A drone's battery hangs under two parallel rails, on a tray held by one of these at each end. The pilot slides tray and battery along to balance the aircraft.

Take the middle of the tray's top face as origin, with y up:
- Rails: 10 mm carbon tubes, within 0.05 mm, at x = ±30, y = 32 mm. They are threaded in from their ends.
- The frame's floor is at y = 43.5 mm; keep clear of it.
- Tray: 2 mm thick, fixed by M2.5 × 8 countersunk screws from below at x = ±12.5 mm, which are seldom undone.
- The tray carries 1.5 kg, at up to 1.5 g. At 30° of tilt the pair must hold 7 N along the rails, without tools or loose parts, and still move by hand.
- Short along the rails, since it stops against their hangers.
- Outdoor use; 20,000 a year.

Holding by friction without loose parts asks for a spring, and a moulded clip can be one. Each end is a C-shaped clip with jaws about 1.2 mm thick and a free bore of 9.55 mm. The rail spreads it by 0.45 mm. Four clips should hold about 50 N against the 7 N needed, an estimate to be tested, as nylon changes with moisture. The clips open outward, and their bores have no draft, so that they grip over the full width.

The bracket is 8 mm wide along the rail. From a 31 mm foot two struts spread up to the clips, each with a window that saves material. The top is at y = 38 mm, 5.5 mm below the floor.

PA6-GF30 is moulded with the parting through the middle. The screw holes are cored, then tapped M2.5 for 7 mm; the screws reach 6 mm. They are seldom undone, so inserts aren't worth their cost.

The model, in build123d:

```python
"""Battery bracket. The origin is the middle of the foot, where the tray is screwed on; the rails run along z. The holes are smaller until they are tapped."""

from math import asin, degrees
from build123d import *

SMALL_LEAD_IN = 0.3
SIDES = (1, -1)
M25 = 2.5
TAP_DRILL = 2.05  # for M2.5
RAIL_PITCH = 60
BRACKET_T = 8
BRACKET_DROP = 32
BRACKET_DRAFT = 0.5
BRACKET_FOOT, BRACKET_FLOOR, BRACKET_HEEL = 15.5, (8, 4), (29, 26.3)  # half width; the floor's corner; where the outer strut meets the clip
BRACKET_WINDOW, BRACKET_CORNER = [(13, 9.5), (18, 9.5), (28, 28.5), (25, 32)], 0.8
CLIP_D, CLIP_REACH, CLIP_TIP = 11.9, 3.8, 0.4
CLIP_BORE = 9.55  # drawn and tooled at this free size
BRACKET_SCREW_X, BRACKET_HOLE_DEPTH, BRACKET_THREAD = 12.5, 8, 7
DOWN = (Align.CENTER, Align.CENTER, Align.MAX)
hole = M25

rail, floor, jaw_x = Vector(RAIL_PITCH / 2, BRACKET_DROP), Vector(BRACKET_FLOOR), RAIL_PITCH / 2 + CLIP_REACH
# The inner strut runs from the floor's corner onto the clip, as its tangent
lean = degrees(asin(CLIP_D / 2 / (rail - floor).length))
shoulder = rail + (rail - floor).normalized().rotate(Axis.Z, 90 + lean) * CLIP_D / 2
with BuildSketch() as window:
    Polygon(*BRACKET_WINDOW, align=None)
    with Locations(rail):
        Circle(CLIP_D / 2, mode=Mode.SUBTRACT)
    fillet(window.vertices(), BRACKET_CORNER)
with BuildPart() as bracket:
    with BuildSketch() as outline:
        Polygon((0, 0), (BRACKET_FOOT, 0), BRACKET_HEEL, rail, shoulder, floor, (0, floor.Y), align=None)
        with Locations(rail):
            Circle(CLIP_D / 2)
        fillet([outline.vertices().sort_by_distance(corner)[0] for corner in (BRACKET_HEEL, floor)], BRACKET_CORNER)
        split(bisect_by=Plane.YZ.offset(jaw_x), keep=Keep.BOTTOM)
        add(window.sketch, mode=Mode.SUBTRACT)
        mirror(about=Plane.YZ)
    extrude(amount=BRACKET_T / 2, taper=BRACKET_DRAFT, both=True)
    # The clips open outward; their bores have no draft
    with Locations(*[(s * rail.X, rail.Y) for s in SIDES]):
        Hole(CLIP_BORE / 2)
    fillet([e for e in bracket.edges().filter_by(Plane.XY, reverse=True) if abs(e.center().X) > jaw_x - CLIP_TIP], CLIP_TIP)
    chamfer([e for e in bracket.edges().filter_by(Plane.XY) if abs(e.center().Z) > BRACKET_T / 4], SMALL_LEAD_IN)
    with Locations(Plane.XZ), GridLocations(2 * BRACKET_SCREW_X, 0, 2, 1):
        Cylinder(TAP_DRILL / 2, BRACKET_HOLE_DEPTH, align=DOWN, mode=Mode.SUBTRACT)
        Cylinder(hole / 2, BRACKET_THREAD, align=DOWN, mode=Mode.SUBTRACT)

result = bracket.part
```
